In a sweeper's air system a shaken filter box hangs below a fan. One piece has to carry both and lift off with them by hand. 300 a year.

Datum: the filter's centre, on the deck.

- Four posts at x = ±212.5, y = ±105, with shoulders at z = 100 and M6 threads above.
- Fan, 2 kg, on top at x = 115: inlet 116 mm, three M5 threads on a 150 mm circle at 65°, 185° and 305° from the x axis.
- Filter box: sides at x = ±202.5, front and rear edges at y = ±125.5, top at z = 93.5. It hangs on four rubber buffers 20 mm long, at y = ±70, z = 79, each with an M6 thread in its outer end. A foam ring on the box's top, 138 mm outside, seals against this piece round the fan's inlet.
- A shaker on the box stands up through this piece, which is lowered over it. It keeps within x = −77 to 11, y = ±36, and moves about 0.4 mm.
- Cables run beyond x = ±228; beside this piece they lie below z = 55.
- Clean air, some damp.

The buffers want upright faces outside the box, and the fan wants a flat one above it. A folded tray, upside down, gives both from one blank. I use 2 mm 5052-H32, laser cut, because it folds well, needs no coating here and keeps the lift light.

- The side flanges stand at x = ±222.5, one buffer's length from the box, and reach down to z = 65. Their outer faces at 224.5 leave the cables free. The heads of the buffers' screws reach 230.5, but at z = 74 and up they sit above the cables.
- Front and rear flanges hang down to z = 81, 5 mm clear of the box's edges. Across the fan's inlet, the weakest section, they raise the second moment from 99 to about 9,000 mm⁴, so the sheet doesn't drum.
- A window of 100 × 90 mm clears the resting shaker by at least 6 mm.
- The post holes are 6.6 mm. With the nuts off and three plugs drawn, two on the fan and one on the shaker, the bridge lifts straight up and takes fan and filter box along.

The model, in CadQuery:

```python
"""Fan bridge. Carries the fan over the filter box, on four posts. With the knurled nuts on its top and three plugs off, both lift straight up between the looms."""

import cadquery as cq

THIN = 2
CLEARANCE = {3: 3.4, 4: 4.5, 5: 5.5, 6: 6.6, 8: 9}
WALL_X = 253
FILTER = (400, 238, 60)
PLENUM = 25
FILTER_SCREWS = [(x, y) for x in (-212.5, 212.5) for y in (-105, 105)]
FOAM_SQUEEZED = 6.5
FILTER_TOP = FOAM_SQUEEZED + FILTER[2]  # over the deck
FILTER_BOX_TOP = FILTER_TOP + PLENUM + THIN
BRIDGE_Z, FILTER_MOUNTS = FILTER_BOX_TOP + FOAM_SQUEEZED, [(y, FILTER_TOP + PLENUM / 2) for y in (-70, 70)]
FAN_AT = (115, 0)
FAN_INLET = 116
FAN_CIRCLE = 150
FAN_TURN = -25
SHAKER_AT = (-35, 0)
BUFFER = (20, 20)


def folded(plane, along, side, low, top, half_length, thickness):
    """A sheet bent down at both sides, sized to its middle line; the inside radius is one thickness."""
    t = thickness / 2
    return (
        cq.Workplane(plane)
        .polyline([
            (-side - t, low), (-side - t, top + t), (side + t, top + t), (side + t, low),
            (side - t, low), (side - t, top - t), (-side + t, top - t), (-side + t, low),
        ])
        .close()
        .extrude(half_length, both=True)
        .edges(along).edges(">>Z[-2]").fillet(thickness)
        .edges(along).edges(">Z").fillet(2 * thickness)
    )


FILTER_BOX_HALF, FILTER_BOX_DEEP = FILTER[0] / 2 + 0.5, FILTER[1] / 2 + 0.5
BRIDGE_HALF = FILTER_BOX_HALF + THIN + BUFFER[1]

side, edge, top, low = BRIDGE_HALF + THIN / 2, FILTER_BOX_DEEP + 12, BRIDGE_Z + THIN / 2, FILTER_MOUNTS[0][1] - 14
bridge = folded("XZ", "|Y", side, low, top, FILTER_BOX_DEEP, THIN).union(
    folded("YZ", "|X", edge, top - 20, top, BRIDGE_HALF - 8, THIN)
)

filter_holes = cq.Workplane("XY").pushPoints(FILTER_SCREWS).circle(CLEARANCE[6] / 2).extrude(top + THIN)
fan_inlet = cq.Workplane("XY", origin=(*FAN_AT, 0)).circle(FAN_INLET / 2).extrude(top + THIN)
fan_holes = (
    cq.Workplane("XY", origin=(*FAN_AT, 0))
    .polarArray(FAN_CIRCLE / 2, 90 + FAN_TURN, 360, 3)
    .circle(CLEARANCE[5] / 2)
    .extrude(top + THIN)
)
shaker_opening = (
    cq.Workplane("XY", origin=(SHAKER_AT[0] + 2, SHAKER_AT[1], 0))
    .rect(100, 90)
    .extrude(top + THIN)
    .edges("|Z")
    .fillet(10)
)
mount_holes = cq.Workplane("YZ").pushPoints(FILTER_MOUNTS).circle(CLEARANCE[6] / 2).extrude(WALL_X, both=True)

result = bridge.cut(filter_holes).cut(fan_inlet).cut(fan_holes).cut(shaker_opening).cut(mount_holes)
```
